Background: a sorting grapple bites into rubble with teeth on its lips. They wear out and are changed on site with hand tools.

The tooth lies flat on a lip 20 thick and 160 high. Datum: the middle of that height, on the lip's face.
- The lip has two M16 threads, 25 above and below the datum. They begin 5 under the face. Socket screws 30 long are used.
- Above the lip the jaw's shell runs on, 1 behind the lip's face and flat for 79.
- The tip must stand at least 60 beyond the lip's edge.
- There is 44 to either side of the centreline.
- The tip takes 17.5 kN square to the lip, either way.
- 600 a year; long wear life matters more than finish.

I make both ends alike, so a worn tooth is turned round and used again. At 296 mm long it stands 68 beyond the lip; it is 66 wide.

Pulled off the lip, it bends about the nearer screw with 17.5 x 0.123 = 2.15 kN m. Two ribs, 25 high beside the screws, carry that past the holes. Their tops see roughly 890 MPa, so the steel must be hard for strength as well as wear: 42CrMo4 at about 500 HB.

Between the ribs a channel has an 11 mm floor for the screw heads. The 16 mm heads stand 2 mm above the ribs, which guard the rest. Towards each tip the ribs drop to 10 mm and the floor to 8 mm, so it digs in.

Investment casting gives ribs, taper and 16 degree channel draft in one step. After hardening only the back is ground, to lie flat.

The part in build123d (millimetres):

```python
"""Tooth. Reversible: both ends taper alike, and two drafted ribs shield the screw heads.

The origin is the datum; x runs along the lip's height, and z off its face.
"""

from math import asin, atan2, cos, degrees, hypot, radians, sin, tan
from build123d import *

TOOTH_L, TOOTH_W, TOOTH_T, TOOTH_FLOOR, TOOTH_FLAT, TOOTH_NOSE_R, TOOTH_CORNER_R = 296, 66, 25, 11, 100, 48, 5
TOOTH_MIDDLE, TOOTH_END = (TOOTH_T, 56, TOOTH_FLOOR, 34), (9, 64, 8, 49)   # height and width of the ribs, then of the floor between them
CHANNEL_DRAFT, CHANNEL_R = 15, 2   # with the corner radius the walls come out at 16 degrees
TOOTH_PITCH = 50
TOOTH_SCREW = 16
CLEARANCE = {6: 6.6, 8: 9, 10: 11, 12: 13.5, 16: 17.5}


def polar(r, angle, centre=(0, 0)):
    return centre[0] + r * cos(radians(angle)), centre[1] + r * sin(radians(angle))


def belt(*circles):
    """The outline that runs anticlockwise round circles (x, y, r): r < 0 is a hollow, and no r a sharp corner."""
    circles = [(*c, 0)[:3] for c in circles]
    runs = []
    for (x0, y0, r0), (x1, y1, r1) in zip(circles, circles[1:] + circles[:1]):
        normal = degrees(atan2(y1 - y0, x1 - x0) - asin((r1 - r0) / hypot(x1 - x0, y1 - y0))) - 90
        runs.append((polar(r0, normal, (x0, y0)), polar(r1, normal, (x1, y1)), normal))
    with BuildSketch() as sketch:
        with BuildLine():
            for (start, end, normal), (leave, _, _), (_, _, r) in zip(runs, runs[1:] + runs[:1], circles[1:] + circles[:1]):
                Line(start, end)
                if r:
                    TangentArc(end, leave, tangent=polar(1, normal + 90))
        make_face()
    return sketch.sketch


def tooth_holes(teeth):
    return [(x, y) for y in teeth for x in (-TOOTH_PITCH / 2, TOOTH_PITCH / 2)]


rows = [(-TOOTH_L / 2, *TOOTH_END), (-TOOTH_FLAT / 2, *TOOTH_MIDDLE), (TOOTH_FLAT / 2, *TOOTH_MIDDLE), (TOOTH_L / 2, *TOOTH_END)]
flare = TOOTH_T * tan(radians(CHANNEL_DRAFT))
bodies, channels = [], []
for x, top, ribs, floor, width in rows:
    bodies.append(Plane.YZ.offset(x) * belt((-TOOTH_W / 2, 0), (TOOTH_W / 2, 0), (ribs / 2, top), (-ribs / 2, top)))
    corners = [(side * (width / 2 - CHANNEL_R), floor + CHANNEL_R, CHANNEL_R) for side in (-1, 1)]
    channels.append(Plane.YZ.offset(x) * belt(*corners, (width / 2 + flare, floor + TOOTH_T), (-width / 2 - flare, floor + TOOTH_T)))
with BuildPart() as tooth:
    loft(bodies, ruled=True)
    loft(channels, ruled=True, mode=Mode.SUBTRACT)
    with BuildSketch() as plan:
        SlotOverall(TOOTH_L, 2 * TOOTH_NOSE_R)
        Rectangle(TOOTH_L, TOOTH_W, mode=Mode.INTERSECT)
        fillet(plan.vertices().filter_by(lambda v: abs(v.Y) > TOOTH_W / 4), TOOTH_CORNER_R)
    extrude(amount=TOOTH_T, mode=Mode.INTERSECT)
    with Locations(*tooth_holes((0,))):
        Hole(CLEARANCE[TOOTH_SCREW] / 2)

result = tooth.part
```
